A robot tool carries a magnet on a side arm, to lift shafts that lie flat in a box. Design the arm. Its datum is the side face of the tool's main beam, a 60 mm square tube in 6061 with 8 mm corner radii.

- It is welded to that face, square to the beam, with a 70 × 70 × 6 mm gusset in the corner on the side away from the robot.
- At 555 mm it ends in a welded aluminium plate, 84 × 110 mm, for the magnet. A 20 mm hole in the plate's middle vents the arm for welding.
- Magnet (6.6 kg) and a 40 kg shaft give 340 N m at the beam at rest, and twice that when the robot brakes, in any direction.
- A 5 mm sensor lead runs along one side. It needs two clips, each with an M4 screw, at 285 and 510 mm.
- Keep it light, since the tool is part of the payload.
- One per robot, 1,500 a year, with no upkeep in coolant mist.

Load from any direction suggests a closed tube, and stock tube needs only a saw cut. I use 6061-T6, which welds to the beam, in 60 × 40 mm with a 4 mm wall.

The 60 mm side lies along the beam. The 40 mm side lies across it, which leaves 10 mm on each side of the beam's 60 mm face. Only 2 mm of that is flat, before the beam's corner begins. A 5 mm fillet weld runs 3 mm onto the curve, where the face has dropped by 0.6 mm, and the weld fills that.

The weak direction decides. There the section modulus is about 8.1 cm³, so 680 N m gives 84 MPa at the root. Welding leaves this alloy a yield strength of roughly 110 MPa, so the wall shouldn't be thinner.

That covers one hard stop, not a working life of them. The load comes from either side, so the stress at the root swings from 84 MPa one way to 84 MPa the other, 168 MPa in all. A fillet weld in aluminium stands a stress swing of only about 25 MPa for two million loads, so the arm as drawn can crack at the root and drop the shaft. The root needs a section modulus of at least 55 cm³, both along the beam and across it.

The brief leaves no room for that. A load along the beam bends the beam as hard as the arm, and even a solid 60 mm bar has only 36 cm³. Nor does a lighter shaft help: this tube stands about 100 N m each way, and the magnet alone gives 85 in a hard stop. A 100 × 80 mm tube with an 8 mm wall, for beam and arm alike, has about 59 cm³ in its weak direction. It makes the arm 3 kg heavier, outgrows the end plate and gets in the way of the screws at the flange and the magnet. The lead engineer has to choose between that larger tool and one without this arm. Until then the arm mustn't be made.

The tube is 555 mm long with plain square ends. The two M4 threads for the clips go straight into the 4 mm wall, on a wide side. The sides have no other holes, which would let coolant into the tube, where it can collect; the hole in the end plate is vent enough for welding.

The model, in CadQuery, is the 60 × 40 mm tube for the 60 mm beam, with the root still too weak:

```python
"""Tool branch."""

import cadquery as cq

TUBE_CORNER = 8
BEAM = 60
BRANCH_W = 40
BRANCH_WALL = 4
BRANCH_END = 585
LEAD_CLIPS = (285, 510)


def box_tube(w, h, wall, length):
    bore = (
        cq.Workplane("XY")
        .rect(w - 2 * wall, h - 2 * wall)
        .extrude(length)
        .edges("|Z")
        .fillet(TUBE_CORNER - wall)
    )
    return cq.Workplane("XY").rect(w, h).extrude(length).edges("|Z").fillet(TUBE_CORNER).cut(bore)


LEAD_CLIP_SPOTS = [(6, z) for z in LEAD_CLIPS]

lead_clip_holes = (
    cq.Workplane("XZ", origin=(0, BRANCH_W / 2, 0))
    .pushPoints(LEAD_CLIP_SPOTS)
    .circle(4 / 2)
    .extrude(BRANCH_WALL + 2)
)

branch = box_tube(BEAM, BRANCH_W, BRANCH_WALL, BRANCH_END - BEAM / 2).cut(lead_clip_holes)

result = branch
```
